- Function: hold the foot of a vertical ball screw on a robot's transmission plate, and carry the screw's brake.
- Datum: the plate's top face, z = 0, on the screw's axis.
- Plate: 10 mm thick, bored 32 mm; three M4 screws come up through it on a 42 mm circle.
- Bearings: a matched angular contact pair, each 10 × 26 × 8 mm. A lock nut 18.5 mm across its corners, starting at z = −4.5, clamps the inner rings from below through a spacer 2.5 mm long and 13 mm across.
- Brake: 14 mm high, 48 mm across, bored 22 mm, standing on top; three M3 screws on a 40 mm circle, 60° from the plate's screws. Holding torque 0.6 N m.
- Room: the ball nut comes down to z = 30. A sliding carriage passes 28 mm from the axis.
- Axial load: 800 N, up or down.
- One per robot, 150 a year, in clean-room air.

Height is short. Brake and ball nut leave 16 mm above the plate, and the bearing pair alone is 16 mm. The pair is therefore sunk 2 mm below the plate's face, inside the pilot, so it ends only 14 mm above the plate and the nut stays 2 mm off the brake.

Downward load rests on a shoulder between the 26 mm seat and a 22 mm bore: 800 N on 151 mm² is 5.3 MPa. The bore also clears the lock nut. The brake's body keeps the upper bearing's outer ring down. Each ring of a matched pair may be 0.25 mm narrower than 8 mm, so a seat 16 mm deep would leave up to 0.5 mm of play under upward load. The seat is therefore 15.3 mm deep and the housing 13.3 mm high: the brake stands on the outer ring alone, 0.2 to 0.7 mm clear of the housing. Its three screws are tightened evenly to 0.9 N m, which grips with about 1.5 kN each; together with the 800 N that puts 35 MPa on the shoulder, which 6061 bears easily. Upward load puts 267 N on each M3 screw, and the brake's 0.6 N m puts 10 N across it.

It is turned from 6061 bar, so seat and 32 mm pilot run true. The outside is 50 mm, 3 mm clear of the carriage. M4 threads from below and M3 from above are staggered by 60° and do not meet.

The part in CadQuery (millimetres):

```python
"""Screw housing."""

import math
import cadquery as cq

RING_PRESS = 0.01

B7000_OUTSIDE, B7000_WIDTH = 26, 8
B7000_SEAT = B7000_OUTSIDE - RING_PRESS
LEAD_IN = 0.5
HOUSING_D = 50
HOUSING_H = 13.3
BRAKE_GAP = 0.7  # the brake bears on the upper outer ring, clear of the housing even with the narrowest matched pair
HOUSING_PILOT = (32, 5)
HOUSING_BORE = 22
HOUSING_PCD = 42
BRAKE_PCD = 40
PITCH = {3: 0.5, 4: 0.7, 5: 0.8, 6: 1.0}
DRILL_POINT = 118


def tapped(d, depth):
    """The tool of a blind tapped hole, its mouth at the origin and z pointing out of the work."""
    over = 0.5  # the tool starts above the mouth
    drill = d - PITCH[d]
    drill_depth = depth + 2.5 * PITCH[d]
    point = drill / 2 / math.tan(math.radians(DRILL_POINT / 2))
    return (
        cq.Workplane("XZ")
        .polyline([
            (0, over), (d / 2, over), (d / 2, -depth), (drill / 2, -depth),
            (drill / 2, -drill_depth), (0, -drill_depth - point),
        ])
        .close()
        .revolve(360, (0, 0, 0), (0, 1, 0))
        .val()
    )


SCREW_BEARING_Z = HOUSING_H + BRAKE_GAP - 2 * B7000_WIDTH

housing = (
    cq.Workplane("XY")
    .circle(HOUSING_D / 2)
    .extrude(HOUSING_H)
    .faces("<Z")
    .workplane()
    .circle(HOUSING_PILOT[0] / 2)
    .extrude(HOUSING_PILOT[1])
    .faces(">Z")
    .workplane()
    .hole(HOUSING_BORE)
    .faces(">Z")
    .workplane()
    .hole(B7000_SEAT, HOUSING_H - SCREW_BEARING_Z)
    .faces(">Z or <Z")
    .edges()
    .chamfer(LEAD_IN)
)

foot_tool = tapped(4, 9)
foot = (
    cq.Workplane(cq.Plane((0, 0, 0), (1, 0, 0), (0, 0, -1)))
    .polarArray(HOUSING_PCD / 2, 0, 360, 3)
    .eachpoint(lambda loc: foot_tool.moved(loc), True)
)

brake_tool = tapped(3, 7)
brake = (
    cq.Workplane("XY", origin=(0, 0, HOUSING_H))
    .polarArray(BRAKE_PCD / 2, 60, 360, 3)
    .eachpoint(lambda loc: brake_tool.moved(loc), True)
)

result = housing.cut(foot).cut(brake)
```
